Three 7 mm cables begin their rolling loop to a moving gantry in a channel cut into granite, and this piece closes their fixed clamp from above. They lie 24 mm apart in half seats, 3.35 mm deep, on a plastic bar whose top is 26 mm below the granite's face; under the bar the same clamp holds five 8 mm hoses, 16 mm apart, with the middle hose below the middle cable. About 0.7 m of each cable, at an estimated 0.1 kg/m, is accelerated at 14.7 m/s² and pulls with 0.7 x 0.1 x 14.7 = 1 N; the channel's wall is 45.5 mm from the middle cable, everything must stay below the granite's face, and 24 are needed a year.

The clamp has to grip the cables without a screw running into the hoses beneath. Two M4 screws, 8 mm either side of the middle, pass midway between hoses and clear the middle cable's seat by 1.8 mm.

The outer cables then lie 16 mm beyond the screws, and the cap must press on them without bowing. Aluminium 6061 is some twenty times as stiff as acetal, so 8 mm is enough, with 4.65 mm left over each seat.

The seats are 3.35 mm deep. With the bar's halves they leave 6.7 mm for a 7 mm cable, and this 0.3 mm of squeeze holds it against the loop's pull. An 8 mm ball cutter mills them in one pass each, which suits 24 pieces a year better than a mould. The cap is 24 x 82 mm, so it clears the channel's wall, and its top stays 18 mm below the granite's face. It is anodised.

The model, in CadQuery:

```python
"""Channel clamp cap. Its underside, z = 0, lies on the plastic bar, 26 below the granite's face; the cables run along x."""

import math
import cadquery as cq

PORT_PITCH = 16
GLAND_PITCH = 24
CHANNEL_CLAMP_L = 24
CHANNEL_CLAMP_W = 82
CLAMP_CAP_T, SQUEEZE = 8, 0.3  # a line's clamp is so much narrower than the line
METRIC = {4: (0.7, 4.5, 7, 8, 3)}


def row(count, pitch, middle=0):
    return [middle + (k - (count - 1) / 2) * pitch for k in range(count)]


def line_grooves(lines, z, length):
    """Half of each line's seat, along x in the face of a clamp at z, as a ball cutter leaves it. Lines are y and diameter."""
    grooves = cq.Workplane("YZ")
    for y, d in lines:
        r = math.ceil(d / 2)
        grooves = grooves.moveTo(y, z - (r - (d - SQUEEZE) / 2)).circle(r).extrude(length / 2, both=True)
    return grooves


CHANNEL_CABLES = [(y, 7) for y in row(3, GLAND_PITCH)]

result = (
    cq.Workplane("XY")
    .box(CHANNEL_CLAMP_L, CHANNEL_CLAMP_W, CLAMP_CAP_T, centered=(True, True, False))
    .edges("|Z")
    .fillet(2)
    .cut(line_grooves(CHANNEL_CABLES, 0, CHANNEL_CLAMP_L))
    .copyWorkplane(cq.Workplane("XY", origin=(0, 0, CLAMP_CAP_T)))
    .pushPoints([(0, y) for y in row(2, PORT_PITCH)])
    .hole(METRIC[4][1])
)
```
